A mouse that tugs at the bait is caught by this part, which is drawn up round it and holds it against the roof of a 50 mm round tunnel. Heights are from the ground and widths from the tunnel's centreline.

The tunnel's floor is at 7 mm and the part must lie outside the passage when set, without touching the ground. It hangs from two ears of 2 mm wire, centred 28 mm either side and 90.4 mm up when set. As they rise, the ears tilt up to 28° from square to the part's plane. On the way it passes two 8 mm holes in the wood, centred 26 mm either side, and below them it runs in a pocket 62 mm wide and 12 mm deep along the tunnel. It can only enter from below, through those holes, after which it has to be joined to the ears. The pull reaches 15 N. Yearly need: 60,000.

The part has to be threaded through 8 mm holes and then closed round the ears by hand, so it must be soft enough to fold. I use 2 mm low-carbon wire, half-hard and bought coppered, bent on a wire former to a plain U.

The legs are 52 mm apart between centres, which puts their inner faces level with the tunnel's sides. From eye to bottom it is 85 mm. Set, the flat bottom is then 0.6 mm below the tunnel's floor and 4.4 mm off the ground. With 15 N in the middle of that bottom, the wire sees at most 15 × 52 / 4 / 0.785 = 250 MPa, against a yield of 450 MPa.

The tails are folded outward round the ears and pinched back beside the legs. The eyes have a centreline radius of 2.4 mm. Tilted 28°, they still leave 4.8 × cos 28° − 2 = 2.2 mm for the 2 mm ear.

The part in FreeCAD (millimetres):

```python
"""Noose. Heights here run from the line through its eyes, not from the ground."""

import FreeCAD as App
import Part
from FreeCAD import Vector
from math import cos, pi, radians, sin

BORE_D = 50
NOOSE_D = 2
NOOSE_Y, NOOSE_L, NOOSE_BEND_R = (BORE_D + NOOSE_D) / 2, 85, 3
EYE_R, EYE_PINCH, EYE_TAIL = 2.4, 64, 9


def line(*points):
    return Part.LineSegment(*[Vector(0, y, z) for y, z in points]).toShape()


def arc(*points):
    return Part.Arc(*[Vector(0, y, z) for y, z in points]).toShape()


def noose_path(folded):
    """A U that hangs from the line through its eyes; its tails stand straight until they are folded."""
    pinch = radians(EYE_PINCH)
    eye_y = NOOSE_Y + EYE_R
    pinch_y, pinch_z = eye_y + EYE_R * cos(pinch), -EYE_R * sin(pinch)
    neck_y, neck_z = eye_y + EYE_R * (2 * cos(pinch) - 1), 2 * pinch_z
    tail_z = neck_z - (EYE_TAIL - 2 * EYE_R * pinch)
    straight_z = pi * EYE_R + EYE_TAIL

    # Midpoints of the arcs between neck and pinch, and of the bends
    mid_y = neck_y + EYE_R * (1 - cos(pinch / 2))
    mid_z = neck_z + EYE_R * sin(pinch / 2)
    bend = NOOSE_BEND_R * (1 - sin(radians(45)))

    edges = []
    if folded:
        edges += [
            line((-neck_y, tail_z), (-neck_y, neck_z)),
            arc((-neck_y, neck_z), (-mid_y, mid_z), (-pinch_y, pinch_z)),
            arc((-pinch_y, pinch_z), (-eye_y, EYE_R), (-NOOSE_Y, 0)),
        ]

    top_z = 0 if folded else straight_z
    edges += [
        line((-NOOSE_Y, top_z), (-NOOSE_Y, -NOOSE_L + NOOSE_BEND_R)),
        arc(
            (-NOOSE_Y, -NOOSE_L + NOOSE_BEND_R),
            (-NOOSE_Y + bend, -NOOSE_L + bend),
            (-NOOSE_Y + NOOSE_BEND_R, -NOOSE_L),
        ),
        line((-NOOSE_Y + NOOSE_BEND_R, -NOOSE_L), (NOOSE_Y - NOOSE_BEND_R, -NOOSE_L)),
        arc(
            (NOOSE_Y - NOOSE_BEND_R, -NOOSE_L),
            (NOOSE_Y - bend, -NOOSE_L + bend),
            (NOOSE_Y, -NOOSE_L + NOOSE_BEND_R),
        ),
        line((NOOSE_Y, -NOOSE_L + NOOSE_BEND_R), (NOOSE_Y, top_z)),
    ]

    if folded:
        edges += [
            arc((NOOSE_Y, 0), (eye_y, EYE_R), (pinch_y, pinch_z)),
            arc((pinch_y, pinch_z), (mid_y, mid_z), (neck_y, neck_z)),
            line((neck_y, neck_z), (neck_y, tail_z)),
        ]
    return Part.Wire(edges)


folded = True

path = noose_path(folded)
start = path.OrderedVertexes[0].Point
profile = Part.Wire(Part.Circle(start, Vector(0, 0, 1), NOOSE_D / 2).toShape())
noose = path.makePipeShell([profile], True, False)

result = noose
Part.show(result)
```
